This is the drop-down half of a cargo door. Open, it becomes a bridge for parcels. All positions are from the hinge axis with the door shut, forward and up positive.

- Side walls are 414 mm apart. The hinge has 8 mm pins in bushes of 10 mm outside diameter.
- The outer face lies at −11. A fixed sill's outer wall ends at −16 in height, and the upper door starts at +126.
- The sill is a trough with its outer face at −13. It is 402 mm wide and lies between the cheeks, and its inner wall rises to −6 and keeps 17.6 mm from the hinge axis. Behind it, the cargo belt's 8 mm shaft crosses from wall to wall at (31, −22).
- It swings 103 degrees outward. Fixed 8 mm stop pins, reaching 4 mm in from both walls, stand at (24.4, 19.0) for open and (19, 125.5) for shut.
- A 25 mm powered roller lies at (5.5, 108.5). Its axle has flats 6 mm apart, and a 0.8 mm belt runs round it. Plastic ramps, taped to the cheeks once the roller is in, keep the axle in place.
- A drive link joins the left side at (18, 0).

In the worst case a 25 kg parcel rests wholly on the roller. Fingers must stay out of the roller. Build 50 a year.

With the door open, the roller lies 107 mm out from the hinge. A parcel on it makes 245 N × 107 mm = 26.2 N m, and the stops must take it. Each side cheek therefore runs on below the hinge as a heel. The heel meets its stop pin 28 mm from the axis, with about 470 N. It can't be longer, as its corner swings past the belt's shaft with 1.4 mm to spare. Its neck is 16 mm wide in 2 mm sheet and sees about 100 MPa, which 5052-H32 carries.

Skin and cheeks are one laser-cut blank, folded to 412 mm wide, with 1 mm of play at each wall. The skin is 137 mm high, so when shut it keeps 4 mm from the sill and 1 mm from the upper door. Fully open, its outer face lies 1.7 mm from the sill's edge. Horns on the cheeks rise 16 mm higher, behind the upper door, and rest on the shut stops.

Slots 6.2 mm wide take the axle by its flats and open inward, so the roller drops in. The ramps then close them. A lip along the top reaches back to the roller's axis, about 1 mm from the belt, and covers the nip. The hinge holes are reamed after bending, which puts both on one line.

CAD program (CadQuery, mm):

```python
"""Lower leaf. Its origin lies on the hinge. Open, the heels of its cheeks meet the stop pins; shut, their horns lie behind the upper leaf.
The lip at its tip rises to the roller's axis, and keeps fingers out of the wedge under it."""

import math
import cadquery as cq

STANDOFF_D = {3: 4.2, 4: 7.1}  # self-clinching standoffs
SHEET = 2
DOOR_W, DOOR_Z, SEAM_Z, DOOR_Y, DOOR_GAP = 414, (286, 646), 423.5, 2, 1
LINER_X = DOOR_W / 2
LEAF_X = LINER_X - DOOR_GAP
SHAFT_D = 8
HINGE = (13, 298)
CRANK_R = 18
BRIDGE_AT = (5.5, 108.5)
BRIDGE_FLATS = 6
HEEL_L = 32
HEEL_W = 9
HORN_W = 15
HORN_H = 16
LEAF_CHEEK = 15
BUSH_D = 10


def lever(plane, a, ra, b, rb):
    """Draws the tangents between two rounds on the local x axis, and the round end at b."""
    c = (ra - rb) / (b - a)
    s = math.sqrt(1 - c**2)
    return (
        plane.moveTo(a + ra * c, -ra * s)
        .lineTo(b + rb * c, -rb * s)
        .threePointArc((b + rb, 0), (b + rb * c, rb * s))
        .lineTo(a + ra * c, ra * s)
        .close()
    )


LOWER_SKIN, LOWER_EDGES = DOOR_Y - HINGE[0], (DOOR_Z[0] - HINGE[1], SEAM_Z - DOOR_GAP / 2 - HINGE[1])

skin, (low, top) = LOWER_SKIN, LOWER_EDGES
root, horn = skin + 2 * SHEET, skin + LEAF_CHEEK + DOOR_GAP / 2
bend = 2 * SHEET  # outer radius of the folds
outer_mid, inner_mid = bend * math.sqrt(0.5), SHEET * math.sqrt(0.5)

# half of the skin, with the fold towards its cheek
bend_x = LEAF_X - bend
half = (
    cq.Workplane("XY", origin=(0, 0, low))
    .moveTo(0, skin)
    .lineTo(bend_x, skin)
    .threePointArc((bend_x + outer_mid, root - outer_mid), (LEAF_X, root))
    .lineTo(LEAF_X - SHEET, root)
    .threePointArc((bend_x + inner_mid, root - inner_mid), (bend_x, skin + SHEET))
    .lineTo(0, skin + SHEET)
    .close()
    .extrude(top - bend - low)
)

side = cq.Workplane("YZ", origin=(LEAF_X - SHEET, 0, 0))
cheek = (
    side.polyline([
        (root, top), (root, low), (-2, -HEEL_L), (HEEL_W, -HEEL_L), (HEEL_W, top - 8), (HORN_W, top - 3),
        (HORN_W, top + HORN_H), (horn, top + HORN_H), (horn, top),
    ])
    .close()
    .extrude(SHEET)
    .edges("|X and (<Z or >Z)")
    .fillet(3)
)
cheek = cheek.union(lever(side, 3, 9.5, CRANK_R, 6).extrude(SHEET))
slot = (  # takes the roller's axle by its flats
    cq.Workplane("YZ", origin=(LEAF_X - SHEET, BRIDGE_AT[0] - SHAFT_D / 2 + HORN_W / 2, BRIDGE_AT[1]))
    .rect(HORN_W, BRIDGE_FLATS + 0.2)
    .extrude(SHEET)
    .edges("|X")
    .fillet(1)
)
leaf = half.union(cheek.cut(slot)).mirror("YZ", union=True)

# lip at the tip
bend_z = top - bend
lip = (
    cq.Workplane("YZ")
    .moveTo(BRIDGE_AT[0], top)
    .lineTo(root, top)
    .threePointArc((root - outer_mid, bend_z + outer_mid), (skin, bend_z))
    .lineTo(skin + SHEET, bend_z)
    .threePointArc((root - inner_mid, bend_z + inner_mid), (root, top - SHEET))
    .lineTo(BRIDGE_AT[0], top - SHEET)
    .close()
    .extrude(LEAF_X - 2 * SHEET - 1, both=True)
)
leaf = leaf.union(lip)

leaf = leaf.cut(cq.Workplane("YZ").circle(BUSH_D / 2).extrude(LINER_X, both=True))
leaf = leaf.cut(
    cq.Workplane("YZ", origin=(-LEAF_X, CRANK_R, 0)).circle(STANDOFF_D[3] / 2).extrude(SHEET, both=True)
)

result = leaf
```
